Design the pinion that drives the swing axis of a robot arm from its servo motor. Distances are from the motor's mounting face.

- Motor shaft: 22 mm, from a shoulder at 5 mm to its end at 45 mm, with a 6 mm wide parallel key and an M6 thread in the end.
- Mating wheel: 108 teeth, module 1.5, 20° pressure angle, its teeth from 65 to 77 mm. Its axis is 105 mm from the motor's.
- The pinion goes in with the motor through a 58 mm hole.
- Torque: 5 N m continuous, 12 N m peak, both ways, at up to 4,450 rpm.
- Lubrication: grease.
- Yearly need: 1,500. The shop hobs gears but can't grind teeth.

The centre distance fixes the tooth count: 2 x 105 / 1.5 - 108 = 32. The tip circle is 51 mm, which passes the 58 mm hole with 3.5 mm all round.

The wheel lies 20 mm beyond the shaft's end, so a 38 mm hub carries the teeth forward. They are 14 mm wide and overlap the wheel by 1 mm at each side. Peak torque puts 500 N on a tooth, about 77 MPa at its root by Lewis's formula, which is low for this steel.

The 22 mm bore ends at 48 mm and opens to 30 mm. A washer and screw sit in there and clamp the hub against the shaft's shoulder. A broached keyway takes the torque.

Since the teeth can't be ground, I use bar already tempered to 32 HRC. The bore is ground, the teeth are hobbed true to it, and nitriding hardens them with little distortion.

The model, in CadQuery:

```python
"""J1 pinion."""

import math
import cadquery as cq

LEAD = 0.5  # lead-in chamfer
J1_MODULE = 1.5
J1_PINION_TEETH = 32
BACKLASH = 0.08
START, LOW, HIGH = 5, 64, 78  # the hub's end and the toothed length
HUB = 38
TIP = J1_MODULE * (J1_PINION_TEETH + 2)
SHAFT = 22  # of the main motor
SHAFT_END = 48
COUNTERBORE = 30
KEY_W, KEY_H, KEY_SUNK = 6, 6, 3.5  # DIN 6885 A key, comes with the motor


def polar(r, angle):
    return r * math.cos(math.radians(angle)), r * math.sin(math.radians(angle))


def tooth_gap(module, teeth, backlash, low, high):
    """The gap on +x of a 20 degree involute wheel."""
    pitch = module * teeth / 2
    base, root, tip = pitch * math.cos(math.radians(20)), pitch - 1.25 * module, pitch + 1.1 * module

    def involute(r):
        a = math.acos(min(base / r, 1))
        return math.degrees(math.tan(a) - a)

    def half_gap(r):
        return 90 / teeth + math.degrees(backlash / 2 / pitch) + involute(r) - involute(pitch)

    radii = [base + (tip - base) * k / 4 for k in range(5)]
    right, left = ([polar(r, side * half_gap(r)) for r in radii] for side in (-1, 1))
    return (
        cq.Workplane("XY", origin=(0, 0, low))
        .moveTo(*polar(root, -half_gap(base)))
        .lineTo(*right[0])
        .spline(right[1:], includeCurrent=True)
        .threePointArc((tip, 0), left[-1])
        .spline(left[-2::-1], includeCurrent=True)
        .lineTo(*polar(root, half_gap(base)))
        .close()
        .extrude(high - low)
    )


# (radius, z) section of the turned blank
blank = (
    cq.Workplane("XZ")
    .polyline([
        (HUB / 2 - LEAD, START),
        (HUB / 2, START + LEAD),
        (HUB / 2, LOW),
        (TIP / 2 - LEAD, LOW),
        (TIP / 2, LOW + LEAD),
        (TIP / 2, HIGH - LEAD),
        (TIP / 2 - LEAD, HIGH),
        (COUNTERBORE / 2 + LEAD, HIGH),
        (COUNTERBORE / 2, HIGH - LEAD),
        (COUNTERBORE / 2, SHAFT_END),
        (SHAFT / 2 + LEAD, SHAFT_END),
        (SHAFT / 2, SHAFT_END - LEAD),
        (SHAFT / 2, START + LEAD),
        (SHAFT / 2 + LEAD, START),
    ])
    .close()
    .revolve(360, (0, 0, 0), (0, 1, 0))
)

# It has a tooth on +x.
gap = tooth_gap(J1_MODULE, J1_PINION_TEETH, BACKLASH, LOW, HIGH)
part = blank
for k in range(J1_PINION_TEETH):
    part = part.cut(gap.rotate((0, 0, 0), (0, 0, 1), 360 * (k + 0.5) / J1_PINION_TEETH))

keyway_depth = SHAFT / 2 - KEY_SUNK + KEY_H + 0.3  # from the axis
keyway = cq.Workplane("XY", origin=(0, 0, START)).box(
    keyway_depth, KEY_W, SHAFT_END - START, centered=(False, True, False)
)

result = part.cut(keyway)
```
